A flat solenoid throws a ball upward. Needed: the body that carries its winding, guides its plunger and takes the blow at the end of the stroke. Six a year.

Datum: plunger axis, front face; distances run rearward.
- Plunger: steel strip 32 x 3 mm, sliding freely.
- Winding: 245 turns of 0.45 mm wire in four layers, 32 mm long, 240 V pulses.
- Mounting: chassis top 2.8 mm above the axis. M3 threads at ±25.3 mm, 3.5 mm back, and at ±28.3 mm, 42.5 mm back.
- Chassis cut-out: 43.4 mm wide, and 49.2 mm from 41.5 mm back.
- A guard channel, 40.4 mm wide inside with its floor 5.3 mm below the axis, is bonded on from below.
- Above: a parallel cylinder of 22 mm, its axis 16.8 mm up.
- Two rubber buffers, 7 x 6 mm, press on the rear face, 46 mm back, at ±20.5 mm. An empty shot puts about 0.9 kN on the pair.

The body needs a tunnel 46 mm long and only 3.6 mm high, inside a thin barrel. Nylon powder printing makes it in one piece without supports to dig out, and PA12 insulates and takes blows.

- The tunnel is 32.9 x 3.6 mm, which leaves the plunger 0.45 mm at each side and 0.3 mm above and below.
- The barrel wall is only 1 mm, to keep the copper close to the steel. It would sag under the wire, so a mandrel fills the tunnel during winding.
- The end blocks are 7 mm long and 40.2 x 10.6 mm. They fit the guard with 0.1 mm a side and pass 0.5 mm under the cylinder.
- Wings 5 mm thick rest on the chassis and start 14 mm from the middle, clear of the cylinder.
- At the rear a shelf widens the block to 48 mm, so each buffer is backed over its whole face: 0.9 kN on 84 mm² is 11 MPa.

The lower outer edges have 2.5 mm chamfers.

CAD program (build123d, mm):

```python
"""Chip bobbin. Origin on the plunger's axis, in the front face. A mandrel keeps the tunnel open while it is wound and varnished."""

from build123d import *

CLEARANCE = {2: 2.2, 2.5: 2.7, 3: 3.4}
CHASSIS_Z = 10.5
CHASSIS_T = 3
BASE_Z = CHASSIS_Z + CHASSIS_T
CHIP_Z = 10.7
CHIP_T = 3
CHIP_W = 32
CHIP_PLAY = 0.3
CHIP_SIDE_PLAY = 0.45
EAR_W = 48
CHIP_BUFFER = (7, 6, 8)
FLAT_Y, FLAT_BLOCK, FLAT_COIL_L = -46, 7, 32  # flat bobbin
FLAT_WALL = 1
FLAT_FLANGE = (40.2, 10.6)
FLAT_CHAMFER = 2.5
FLAT_L = 2 * FLAT_BLOCK + FLAT_COIL_L
FLAT_WING_X, FLAT_WING_T, FLAT_WING_END = 14, 5, 3.2
FLAT_SCREWS = [(side * x, FLAT_Y + y) for side in (1, -1) for x, y in ((25.3, FLAT_BLOCK / 2), (28.3, FLAT_L - FLAT_BLOCK / 2))]
GUARD_L = 37
GUARD_END_Y = FLAT_Y + (FLAT_L + GUARD_L) / 2
BAY_PLAY = 0.3
TUNNEL = (CHIP_W + 2 * CHIP_SIDE_PLAY, CHIP_T + 2 * CHIP_PLAY)
FLAT_BARREL = (TUNNEL[0] + 2 * FLAT_WALL, TUNNEL[1] + 2 * FLAT_WALL)

with BuildPart() as bobbin:
    with Locations((0, FLAT_BLOCK / 2), (0, FLAT_L - FLAT_BLOCK / 2)):
        Box(FLAT_FLANGE[0], FLAT_BLOCK, FLAT_FLANGE[1])
    sills = bobbin.edges().filter_by(Axis.X).group_by(Axis.Z)[0].sort_by(Axis.Y)
    chamfer([sills[0], sills[-1]], FLAT_CHAMFER)
    with Locations((0, FLAT_L)):  # backs the buffers
        Box(EAR_W, FLAT_Y + FLAT_L - GUARD_END_Y - BAY_PLAY, CHIP_BUFFER[1], align=(Align.CENTER, Align.MAX, Align.CENTER))
    with BuildSketch(Plane.XZ.offset(-FLAT_BLOCK)):
        RectangleRounded(*FLAT_BARREL, FLAT_WALL)
    extrude(amount=-FLAT_COIL_L)
    with BuildSketch(Plane.XY.offset(BASE_Z - CHIP_Z)):
        for x, y in FLAT_SCREWS[:2]:
            with Locations((FLAT_WING_X, y - FLAT_Y)):
                Rectangle(x + FLAT_WING_END - FLAT_WING_X, FLAT_BLOCK, align=(Align.MIN, Align.CENTER))
            with Locations((x, y - FLAT_Y)):
                Circle(CLEARANCE[3] / 2, mode=Mode.SUBTRACT)
        mirror(about=Plane.YZ)
    extrude(amount=FLAT_WING_T, dir=(0, 0, 1))
    with Locations((0, FLAT_L / 2)):
        Box(TUNNEL[0], FLAT_L, TUNNEL[1], mode=Mode.SUBTRACT)

result = bobbin.part
```
